Under the main board of a mains power supply, soldered leads at up to 400 V end 1.8 mm above a bare steel floor. An insulating layer must cover that floor. Millimetres from the case's outer corner, x across and y rearward:
- The floor runs from x 3.5 to 66.4 and from y 1.6 to a fan opening at y 154.8.
- Live leads lie between y 30 and 151. Nearer the front there is only 12 V.
- Round standoffs, 5.8 in diameter, stand at (8, 20), (62, 30.5), (61, 138.5) and (37.5, 91.5). An earth standoff, 7 in diameter, stands at (20.4, 158), where the floor runs on beside the fan opening.
- Claws of the floor rise at x below 6.1, from y 6.5 to 14.5, 79.5 to 87.5 and 149.5 to 157.5.
- It goes in after the standoffs and must stay put without fasteners.
- It must be flame-retardant; 300,000 are needed a year.

Film is enough here, since the layer only has to insulate and there is little height to spare. I take 0.25 flame-retardant polycarbonate with an adhesive back, cut by a steel-rule die, which suits a flat part with a plain outline.

The sheet covers the floor's full width and runs from y 4 to 154.2, so it passes the last live lead by 3.2 and stops just short of the fan opening. The earth standoff sets this rear edge: its front lies at 158 − 3.5 = 154.5, and a sheet that ran on to there would touch it. Ending at 154.2 leaves 0.3 of play.

Three holes of 6.4 clear the standoffs by 0.3 all round. Two notches in the near edge, 3 deep, clear the middle and rear claws. The front claw and the standoff at (8, 20) share one rectangular corner cut, to x 11.2 and y 23.2. Only 12 V lies above that corner, so it can stay bare, and the outline avoids a thin strip between claw and standoff.

The part in CadQuery (millimetres):

```python
"""Floor liner."""

import cadquery as cq

WIDTH = 68
T, R = 0.8, 0.8  # sheet, inside radius of its bends
RO = R + T
PLAY = 0.3
SLIDE = 3  # the case's cover slides this far rearward to lock
NOTCH_Y = (9, 82, 152)
FLANGE_X = 3.2
FLOOR_X = FLANGE_X + PLAY
CLAW_W = 8
STANDOFFS = [(8, 20), (62, 30.5), (61, 138.5), (7.5, 162.5), (37.5, 91.5)]
STANDOFF_D = 5.8
EARTH_AT = (20.4, 158)
EARTH_STANDOFF_D = 7
FILM = 0.25


def span(u0, u1, v0, v1):
    """A rectangle of film between its limits."""
    return cq.Workplane("XY").moveTo((u0 + u1) / 2, (v0 + v1) / 2).rect(u1 - u0, v1 - v0).extrude(FILM)


liner = span(FLOOR_X, WIDTH - RO, 4, EARTH_AT[1] - EARTH_STANDOFF_D / 2 - 0.3)
for y in NOTCH_Y[1:]:
    liner = liner.cut(span(0, FLOOR_X + 3, y - SLIDE - 1, y + CLAW_W - 1))
liner = liner.cut(
    cq.Workplane("XY")
    .pushPoints([*STANDOFFS[1:3], STANDOFFS[4]])
    .circle(STANDOFF_D / 2 + 0.3)
    .extrude(FILM)
)
liner = liner.cut(span(0, STANDOFFS[0][0] + 3.2, 0, STANDOFFS[0][1] + 3.2))

result = liner
```
